House the two air pistons of a gas valve within 38.1 mm across; 3,000 a year. Heights are from the valve's mounting face. Below, the body has an M30 x 1 thread from 25 to 31 mm, where it ends. Under the thread, a 30.2 mm relief reaches down to 23 mm, and the bore then narrows from 28.4 mm to 26.1 mm at 21 mm. Screwed in empty, the housing must press on a washer, 25.7 mm across, at 21.1 mm, with 10 kN at 40 N m. A 16 mm collar stands through the washer to 24.8 mm.

A 31.88 mm piston lies at 38 to 43 mm, with an 8 mm class stem sealed at 31.5 mm. A fixed plate, 33.94 mm across, fills 46 to 51 mm under a DIN 472 34 x 1.5 circlip. A 33.88 mm piston lies at 54 to 59 mm. Both rise 0.75 mm on air of up to 6 bar from below, which comes from the cap through their rods, and their backs must breathe. An M36 x 1 cap seats at 96.6 mm, centred by a 34.55 mm spigot from 83 to 85.4 mm.

303 turns freely and needs no coat in its sealing bores. Wall, register and the three bores are cut in one chucking, so the pistons run true. The nose follows, and is silvered because stainless threads gall.

The lower bore is 32 mm and the upper 34 mm; the step at 46 mm carries the plate. The thinnest wall under pressure is 1.2 mm, at the circlip groove: 0.6 × 17.85 / 1.2 = 9 MPa.

The shell starts at 33 mm, 2 mm above the body, so the nose alone takes the clamp load. Three 5 mm holes in the floor take a pin key, which keeps wrench marks off the outside. A 17 mm recess in the nose clears the collar.

Vents of 1.2 mm sit at 44.7 and 81.4 mm, in slightly wider bands that no O-ring reaches in service. Tapered lead-ins let the rings enter without being cut.

The model, in FreeCAD:

```python
"""Cylinder."""

import FreeCAD as App
import Part
from FreeCAD import Vector

ROD_BORE = 8
BREAK = 0.3
LEAD_D, LEAD_H = 0.8, 0.7  # 30 degree lead-ins for the O-rings
THREAD_LEAD = 0.7
RELIEF_W, RELIEF_UNDER, RELIEF_OVER = 2, 1.6, 0.2  # reliefs of the nose and cap threads
VENT_D = 1.2  # vents at the back
FLOOR_Z = 8.5
BONNET_THREAD = 30
RIM_H = 6
FOIL = 0.1
BACKING_FOILS = 2
CLAMP_H = 4.5
SPACER_D = 25.7
SPACER_H = 1.8
SHELL_D, SHELL_Z, SHELL_TOP, SHELL_EDGE = 38.1, 33, 96.6, 0.8
LOWER_BORE, UPPER_BORE, WELL_Z, SHOULDER_Z = 32, 34, 36, 46
NOSE_BORE, NOSE_BORE_H, NOSE_THREAD_Z = 17, 4.5, 23.8
KEY_HOLES, KEY_D, KEY_DEPTH, KEY_CIRCLE = 3, 5, 4, 19
CAP_THREAD, REGISTER_D, REGISTER_FROM, REGISTER_TO = 36, 34.6, 80.7, 85.2  # the register centres the cap
VENT_BAND_Z = 44
SHELL_VENTS = (VENT_BAND_Z + LEAD_H, REGISTER_FROM + LEAD_H)  # over each piston, in bands where no O-ring rubs
PLATE_H = 5
CLIP_GROOVE_D = 35.7
CLIP_GROOVE_W = 1.6
CLIP_PLAY = 0.15  # over the plate, which the air holds on its shoulder
FOIL_Z = FLOOR_Z + RIM_H
CLAMP_Z = FOIL_Z + (1 + BACKING_FOILS) * FOIL
NOSE_Z = CLAMP_Z + CLAMP_H + SPACER_H
CLIP_Z = SHOULDER_Z + PLATE_H + CLIP_PLAY
ORIGIN, AXIS = Vector(0, 0, 0), Vector(0, 0, 1)


def outline(corners):
    """Corners (diameter, z) or (diameter, z, chamfer) of a turned contour, as points (radius, 0, z)."""
    points = [Vector(c[0] / 2, 0, c[1]) for c in corners]
    result = []
    for i, (point, corner) in enumerate(zip(points, corners)):
        sides = (points[i - 1], points[(i + 1) % len(points)])
        result += [point + (side - point).normalize() * corner[2] for side in sides] if corner[2:] else [point]
    return result


def half_section(corners):
    points = outline(corners)
    return Part.Face(Part.makePolygon(points + points[:1]))


def groove(d, root_d, z, width):
    """Section of a groove from the diameter d to its root, its middle at z."""
    return half_section([(root_d, z - width / 2), (d, z - width / 2), (d, z + width / 2), (root_d, z + width / 2)])


SHELL_NOSE = [(SPACER_D, NOSE_Z, BREAK), (SPACER_D, NOSE_THREAD_Z), (BONNET_THREAD, NOSE_THREAD_Z, THREAD_LEAD),
              (BONNET_THREAD, SHELL_Z), (SHELL_D, SHELL_Z, SHELL_EDGE)]
SHELL_BORE = [(CAP_THREAD, SHELL_TOP), (CAP_THREAD, REGISTER_TO + RELIEF_W), (REGISTER_D + BREAK, REGISTER_TO),
              (REGISTER_D, REGISTER_TO - BREAK), (REGISTER_D, REGISTER_FROM), (UPPER_BORE, REGISTER_FROM - LEAD_H), (UPPER_BORE, SHOULDER_Z),
              (LOWER_BORE + LEAD_D, SHOULDER_Z), (LOWER_BORE + LEAD_D, VENT_BAND_Z), (LOWER_BORE, VENT_BAND_Z - LEAD_H),
              (LOWER_BORE, WELL_Z)]
NOSE_RELIEF = (BONNET_THREAD, BONNET_THREAD - RELIEF_UNDER, SHELL_Z - RELIEF_W / 2, RELIEF_W)
SHELL_RELIEF = (UPPER_BORE, CAP_THREAD + RELIEF_OVER, REGISTER_TO + RELIEF_W / 2, RELIEF_W)
CLIP_GROOVE = (UPPER_BORE, CLIP_GROOVE_D, CLIP_Z + CLIP_GROOVE_W / 2, CLIP_GROOVE_W)

stem_guide = [(ROD_BORE + LEAD_D, WELL_Z), (ROD_BORE, WELL_Z - LEAD_H), (ROD_BORE, NOSE_Z)]
cylinder = half_section([*SHELL_NOSE, (SHELL_D, SHELL_TOP, BREAK), *SHELL_BORE, *stem_guide]).revolve(ORIGIN, AXIS, 360)
cylinder = cylinder.cut(Part.makeCylinder(NOSE_BORE / 2, NOSE_BORE_H, Vector(0, 0, NOSE_Z)))

key_hole = Part.makeCylinder(KEY_D / 2, KEY_DEPTH, Vector(KEY_CIRCLE / 2, 0, WELL_Z - KEY_DEPTH))
for i in range(KEY_HOLES):
    cylinder = cylinder.cut(key_hole.rotated(ORIGIN, AXIS, i * 360 / KEY_HOLES))

for sizes in (NOSE_RELIEF, SHELL_RELIEF, CLIP_GROOVE):
    cylinder = cylinder.cut(groove(*sizes).revolve(ORIGIN, AXIS, 360))
clip_lead = half_section([(UPPER_BORE, CLIP_Z), (UPPER_BORE, CLIP_Z - LEAD_H), (UPPER_BORE + LEAD_D, CLIP_Z)])
cylinder = cylinder.cut(clip_lead.revolve(ORIGIN, AXIS, 360))

for z in SHELL_VENTS:
    cylinder = cylinder.cut(Part.makeCylinder(VENT_D / 2, SHELL_D, Vector(0, 0, z), Vector(0, 1, 0)))

result = cylinder.removeSplitter()
Part.show(result)
```
